- Pivot between a servo's arm and a snap-on plastic link on a model helicopter.
- Datum: the arm's underside, z = 0, positive upward.
- Arm: plastic, 2 mm thick, with a 2.1 mm hole. On top goes an M2 nut, 1.6 mm high, fixed with thread locker.
- Link: takes a 4.75 mm ball, centred at z = -3.2, and swivels on it.
- The ball has to be held against turning while the nut is tightened, without marking its surface.
- Side load: 22.5 N at the ball's centre at stall, reversing, 7.5 N lasting.
- Outdoors: damp, dust, no paint or grease to rely on.
- 60,000 a year.

Ball, neck, collar and thread share one axis, so the stud is turned in a single holding. Stainless 303 cuts freely and needs no plating that the link would wear off.

The neck is 2.6 mm thick, which lets the link swivel. At 2.8 mm from the ball's centre it bends at 22.5 x 2.8 / 1.73 = 36 MPa. A collar 3.8 mm across spreads the clamping force on the plastic arm.

The shank stays plain for its first 1 mm, so the most heavily bent section has no thread notch. Even without help from the collar it would see only 92 MPa. At 3.9 mm long it stands 0.3 mm out of the nut.

The ball is cut flat at its lower end and has a 1.5 mm hexagon socket there. A key holds it while the nut is tightened, and the running surface stays untouched.

The model, in CadQuery:

```python
"""Ball stud. The collar's face lies on z = 0, with the M2 thread above it and the ball below."""

import math
import cadquery as cq

LEAD_IN = 0.3
STUD_D = 2
STUD_L = 3.9
BALL_D, BALL_DROP, BALL_END, BALL_NECK_D = 4.75, 3.2, 5, 2.6  # 4.75 link ball
COLLAR_D, COLLAR_H, NECK_R = 3.8, 0.4, 0.5
KEY_FLATS, KEY_DEPTH, KEY_DRILLED, DRILL_POINT = 1.5, 1.5, 2, 140  # socket for a 1.5 hexagon key

end_r = math.sqrt(BALL_D**2 / 4 - (BALL_END - BALL_DROP) ** 2)

# centre of the fillet between neck and ball, and where it touches the ball
fillet_x = BALL_NECK_D / 2 + NECK_R
fillet_rise = math.sqrt((BALL_D / 2 + NECK_R) ** 2 - fillet_x**2)
touch = BALL_D / (BALL_D + 2 * NECK_R)

stud = (
    cq.Workplane("XZ")
    .moveTo(0, -BALL_END)
    .lineTo(0, STUD_L)
    .lineTo(STUD_D / 2 - LEAD_IN, STUD_L)
    .lineTo(STUD_D / 2, STUD_L - LEAD_IN)
    .lineTo(STUD_D / 2, 0)
    .lineTo(COLLAR_D / 2, 0)
    .lineTo(COLLAR_D / 2, -COLLAR_H)
    .lineTo(fillet_x, -COLLAR_H)
    .tangentArcPoint((BALL_NECK_D / 2, -COLLAR_H - NECK_R), relative=False)
    .lineTo(BALL_NECK_D / 2, fillet_rise - BALL_DROP)
    .tangentArcPoint((fillet_x * touch, fillet_rise * touch - BALL_DROP), relative=False)
    .threePointArc((BALL_D / 2, -BALL_DROP), (end_r, -BALL_END))
    .close()
    .revolve(360, (0, 0), (0, 1))
)

drill_tip = KEY_FLATS / 2 / math.tan(math.radians(DRILL_POINT / 2))
drill = (
    cq.Workplane("XZ")
    .polyline([
        (0, -BALL_END),
        (KEY_FLATS / 2, -BALL_END),
        (KEY_FLATS / 2, KEY_DRILLED - BALL_END),
        (0, KEY_DRILLED - BALL_END + drill_tip),
    ])
    .close()
    .revolve(360, (0, 0), (0, 1))
)
key = (
    cq.Workplane("XY")
    .workplane(offset=-BALL_END)
    .polygon(6, KEY_FLATS / math.cos(math.pi / 6))
    .extrude(KEY_DEPTH)
)

result = stud.cut(drill).cut(key)
```
